- Lid over the electronics of a crop-spraying drone; 3,000 a year.
- Datum: middle of the body's flat rim, y forward, z up.
- The rim's outer corners are at (±56, ±168), (±134, ±90) and (±123, 0).
- A foam gasket 1.5 mm thick and 3.2 mm wide lies along the rim's edge; it should be squeezed to 1.0 mm and no further.
- Eight M3 threaded inserts, flush with the rim, at (±64, ±135) and (±118, ±60). Body and lid may shrink apart by 0.5 mm.
- Screws: ISO 7380 M3 x 10, stainless, head 5.7 mm across, with a seal under the head.
- Underneath: a round satellite receiver, 50 mm across, at (0, 90), its top at z = 29.6; a flight controller, 54 x 72 mm, in the middle, to z = 15.6.
- Satellite and radio signals must pass.
- Outdoors all season: strong sun, chemicals, hosing to IP65.

The lid must let radio through and live in the sun, which rules out metal and favours ASA, white so that it stays cooler. It is injection moulded with a 2.2 mm wall.

The roof arches fore and aft to 50 mm above the rim. That leaves about 3 mm over the front edge of the receiver, and an arched, creased roof is stiffer than a flat one of the same wall. The sides lean 8°, so they leave the mould easily.

Eight hollow pillars run down to the rim. They stand 1 mm below the lid's edge and bear on the body, so tightening the screws can't squeeze the gasket below 1.0 mm. Each screw's head lies in a well, on a floor 4 mm thick. The holes are 4 mm for M3, which gives the 0.5 mm of shift between the mouldings. They come out inside the gasket, so the seal under each head must keep the water out. With a screw 0.5 mm off, the hole's edge lies up to 2.5 mm from the screw's axis and the head's edge 2.85 mm, so the seal must be flat and as wide as the head; a narrow O-ring would slip into the hole. It can't be wider than 5.8 mm, because the well is 6.8 mm across at its floor and the screw may lie 0.5 mm to any side. On one side the head then presses the seal on only 0.35 mm of floor, so IP65 is still to be proved by hosing a lid whose screws lie 0.5 mm off. The gate has a small flat on the front edge.

CAD program (build123d, mm):

```python
"""Canopy. z = 0 is the lid's lower edge, 1 mm above the body's rim; the pillars' feet stand on the rim at z = -1."""

from math import radians, tan
from build123d import *

BODY_PLAN = ((56, 168), (134, 90), (123, 0), (134, -90), (56, -168))
CANOPY_SCREWS = [(sx * x, sy * y) for x, y in ((64, 135), (118, 60)) for sx in (1, -1) for sy in (1, -1)]
GASKET_GAP = 1
CANOPY_WALL, CANOPY_LEAN, CROWN, ARCH_R = 2.2, 8, 49, 441
SPINE = ((49, 0), (67, 13))  # half width and drop below the crown
PANEL_SLOPE, PANEL_DROPS = 0.24, (7, 10, 12.5)  # at the spine: front panels, rear panels, rear wings
PANEL_STEP, WING_CREASE = ((62, -27, 39), (114, 1, 28)), ((87, -130, 12), (121, -15, 23))
CANOPY_FILLET = CANOPY_WALL / 2  # inside, under the roof's edges
CANOPY_GATE = (14, 1.1)  # width and height of a flat for the gate on the front rim
WELL_FLOOR, WELL_D, CANOPY_HOLE = 3, (6.8, 8), 4  # well and hole let each screw lie 0.5 off, as the two mouldings shrink apart
UP = (0, 0, 1)
CUT = Mode.SUBTRACT


def slope(angle):
    return tan(radians(angle))


def mirrored(half):
    """The whole of an outline that is symmetric about x = 0."""
    return [*half, *((-x, y) for x, y in reversed(half))]


def inset(points, by):
    """The corners of a clockwise outline, moved inward."""
    moved = []
    for before, here, after in zip(points[-1:] + points[:-1], points, points[1:] + points[:1]):
        a, b = ((Vector(q) - Vector(p)).normalized().cross(Vector(UP)) for p, q in ((before, here), (here, after)))
        moved.append(tuple(Vector(here) + (a + b) * by / (1 + a.dot(b)))[:2])
    return moved


def outline(points, plane=Plane.XY, r=0):
    with BuildSketch(plane) as sketch:
        Polygon(*points, align=None)
        if r:
            fillet(sketch.vertices(), r)
    return sketch.sketch


def round_bar(d, start, end, d_end=None):
    way = Vector(end) - Vector(start)
    plane = Plane(start, z_dir=way)
    return Solid.make_cone(d / 2, d_end / 2, way.length, plane) if d_end else Solid.make_cylinder(d / 2, way.length, plane)


def pegs(points, d, low, high, d_end=None, mode=Mode.ADD):
    """Upright pegs, from one height to another, at each (x, y)."""
    add([round_bar(d, (x, y, low), (x, y, high), d_end) for x, y in points], mode=mode)


def block(x0, x1, y0, y1, z0, z1, mode=Mode.ADD):
    add(Solid.make_box(x1 - x0, y1 - y0, z1 - z0, Plane((x0, y0, z0))), mode=mode)


def creases(room, mouth):
    """The edges of a room at which two faces meet at an angle, but for those at the height of its mouth."""
    normals = {}
    for face in room.faces():
        for edge in face.edges():
            normals.setdefault(edge, []).append(face.normal_at(edge @ 0.5))
    turns = {edge: sides[0] - sides[-1] for edge, sides in normals.items() if abs((edge @ 0.5).Z - mouth) > 0.1}
    return {edge: turn.normalized() for edge, turn in turns.items() if turn.length > 0.2}


def body_plan(by, z, r):
    return outline(inset(mirrored(BODY_PLAN), by), Plane.XY.offset(z), r)


def arched(half, sink):
    """A roof that arches fore and aft; half lists half widths and drops below the crown."""
    axis = Axis((0, 0, CROWN - ARCH_R), (1, 0, 0))
    section = mirrored([*((x, CROWN - drop - sink) for x, drop in half), (half[-1][0], -60)])
    with BuildPart() as roof:
        revolve(outline(section, Plane.XZ).rotate(axis, -28), axis, 56)
    return roof.part


def canopy_form(wall):
    def panel(drop, edge=()):
        with BuildPart() as form:
            add(arched([(x, drop + (x - PANEL_STEP[0][0]) * PANEL_SLOPE) for x in (45, 150)], wall * 1.03))
            for side in (1, -1) if edge else ():
                start, end = (Vector(side * x, y, z) for x, y, z in edge)
                along = (end - start).normalized()
                lean = along.cross(Vector(UP)).normalized() * side + Vector(UP)
                normal = (lean - along * lean.dot(along)).normalized()
                split(bisect_by=Plane(start - normal * wall, z_dir=normal), keep=Keep.BOTTOM)
        return form.part

    with BuildPart() as plan:
        loft([body_plan(wall, 0, 5 - wall), body_plan(wall + 60 * slope(CANOPY_LEAN), 60, 5 - wall)], ruled=True)
    with BuildPart() as form:
        add(arched([(x - wall * 0.3, drop) for x, drop in SPINE], wall))
        add(panel(PANEL_DROPS[0], PANEL_STEP))
        add(panel(PANEL_DROPS[1], WING_CREASE))
        add(panel(PANEL_DROPS[2]))
        add(plan.part, mode=Mode.INTERSECT)
    return form.part


with BuildPart() as room:
    add(canopy_form(CANOPY_WALL))
    fillet([edge for edge in creases(room.part, 0) if edge.bounding_box().min.Z > 0.1], CANOPY_FILLET)
    pegs(CANOPY_SCREWS, 10, -GASKET_GAP, CROWN, 12, CUT)
with BuildPart() as canopy:
    add(canopy_form(0))
    add(room.part, mode=CUT)
    block(-CANOPY_GATE[0] / 2, CANOPY_GATE[0] / 2, BODY_PLAN[0][1] - 1, BODY_PLAN[0][1] - 0.02, 0, CANOPY_GATE[1])
    pegs(CANOPY_SCREWS, 8, -GASKET_GAP, 1, 8.2)
    pegs(CANOPY_SCREWS, WELL_D[0], WELL_FLOOR, CROWN, WELL_D[1], CUT)
    pegs(CANOPY_SCREWS, CANOPY_HOLE, -GASKET_GAP, WELL_FLOOR, mode=CUT)

result = canopy.part
```
